In a grape-picking jaw, a sprung lever presses the stalk against a fixed piece just below the blades, and so holds the bunch after the cut. Design the fixed piece.

- Datum: the jaw's pivot; x along the closed jaw, y toward the moving side.
- The fixed blade lies on top, with its edge at y = 1. The finger's seat is 6 mm below the blade.
- Two M3 screws pass through blade and piece into the finger, at (29, -22) and (52, -29).
- The lever's toothed face works from x = 35 to 59, and from 2.2 to 7.2 mm below the blade.
- Stalks slide in from the far end, and must not slip out again. They are pressed with up to 100 N.
- Fruit juice and washing; three a year.

A smooth face would let a wet stalk creep, so the gripping edge is toothed. Nine saw teeth, 3 mm apart and 1 mm deep, face the lever from x = 35 to 59. Their gentle flanks let a stalk slide toward the pivot, and the steep ones stop it from coming back.

The tips are at y = 1, flush with the blade's edge. So they grip the stalk right under the cut, without standing in its way.

The space between finger and blade sets the thickness at 6 mm, of which 3.8 mm lies opposite the lever. Behind the teeth the plate widens to take both screws, in 3.4 mm holes.

Stainless 304 stands juice and washing without a coating, which the teeth would soon lose. The laser cuts outline and teeth in one pass, and the holes are drilled in a jig.

The part in FreeCAD (millimetres):

```python
"""Pad. The toothed anvil under the fixed blade; its tips are flush with the edge."""

import FreeCAD as App
import Part
from FreeCAD import Vector

CLEAR = {3: 3.4, 4: 4.5, 5: 5.5, 6: 6.6, 8: 9, 10: 11}
NOSE_AT = 68
BLADE_EDGE = -1
PAD_T = 6
GRIP_FROM = 35
GRIP_TEETH = 9
GRIP_PITCH = 3
GRIP_DEPTH = 1
BLADE_SCREWS = [(29, 22), (52, 29)]


def bore(shape, d, z0, z1, spots):
    rods = [Part.makeCylinder(d / 2, z1 - z0, Vector(x, y, z0)) for x, y in spots]
    return shape.cut(rods)


def slab(face, z0, z1):
    return face.translated(Vector(0, 0, z0)).extrude(Vector(0, 0, z1 - z0))


def outline(points):
    return Part.Face(Part.makePolygon([Vector(x, y, 0) for x, y in [*points, points[0]]]))


def grip_teeth(tip, way):
    """Saw teeth that let a stalk slide in and keep it there; their roots lie toward way."""
    return [spot for k in range(GRIP_TEETH) for spot in ((GRIP_FROM + GRIP_PITCH * k - 0.5, tip + way * GRIP_DEPTH), (GRIP_FROM + GRIP_PITCH * k, tip))]


MIRRORED_BLADE_SCREWS = [(x, -y) for x, y in BLADE_SCREWS]

pad = slab(outline([*grip_teeth(-BLADE_EDGE, -1), (NOSE_AT - 2, -2), (NOSE_AT - 2, -12), (58, -35), (24, -27), (24, -20), (GRIP_FROM - 2, -6)]), 0, PAD_T)
pad = bore(pad, CLEAR[3], 0, PAD_T, MIRRORED_BLADE_SCREWS)

result = pad
Part.show(result)
```
